A brass brush holder that carries 350 A of welding current hangs under an earthed iron gear case, and this piece keeps the two apart. The case's underside is flat. A rotating tube, 55 mm across, projects 2 mm from it, and the holder's middle lies 52 mm behind the tube's axis, with its flat top, 56 mm square, 20 mm below the case. Holder, brushes and cap weigh about 3 kg; the brushes push the holder sideways with 50 N some 57 mm below its top, and the whole tilts 90 degrees each way. Copper dust from the brushes is to be expected. The yearly number is 150.

No screw may join holder and case, so each is screwed to the insulator separately. Phenolic laminate insulates and bears clamping; I saw it from 40 × 20 mm strip, 110 mm long, and drill it.

Two M6 screws, 34 mm apart, go down into the holder. Their heads are live, so they stand in 10 mm deep counterbores. Washer and head take 7.6 mm, which leaves 2.4 mm of air to the case.

Two more M6 screws come up from below into the case, 84 mm apart. Their washers stay 8 mm from the holder's sides, which is why the block is almost twice as long as the holder is wide.

The 40 mm width puts its front edge 32 mm from the tube's axis, 4.5 clear of the tube. The loads, about 3 N m from the brushes, are small for a block of this size.

The part in build123d (millimetres):

```python
"""Holder insulator. Origin in the middle of its underside, which lies on the holder's top; z points up to the case."""

from collections import namedtuple
from build123d import *

CLEAR = {3: 3.4, 4: 4.5, 5: 5.5, 6: 6.6, 8: 9, 10: 11, 12: 13.5}  # ISO 273 medium
Ring = namedtuple("Ring", "bore outside width")
Bolts = namedtuple("Bolts", "m length spots")


def grid(xs, ys):
    return [(x, y) for y in ys for x in xs]


INSULATOR_L, INSULATOR_W, INSULATOR_T, INSULATOR_SINK = 110, 40, 20, 10
HOLDER_BOLTS = Bolts(6, 20, grid([-17, 17], [0]))
INSULATOR_BOLTS = Bolts(6, 30, grid([-42, 42], [0]))
SMALL_WASHER = Ring(6.4, 12, 1.6)  # ISO 7089 M6
UP = (Align.CENTER, Align.CENTER, Align.MIN)


def face_at(z, way=1):
    return Plane(origin=(0, 0, z), x_dir=(1, 0, 0), z_dir=(0, 0, way))


def holes(spots, diameter, z=0, depth=None, way=1):
    """Holes from the face at z, which looks up (way 1) or down (-1); through if they have no depth."""
    with Locations(*[Pos(x, y) * face_at(z, way).location for x, y in spots]):
        Hole(diameter / 2, depth)


with BuildPart() as block:
    Box(INSULATOR_L, INSULATOR_W, INSULATOR_T, align=UP)
    holes(HOLDER_BOLTS.spots + INSULATOR_BOLTS.spots, CLEAR[HOLDER_BOLTS.m])
    holes(HOLDER_BOLTS.spots, SMALL_WASHER.outside + 1, INSULATOR_T, INSULATOR_SINK)

result = block.part
```
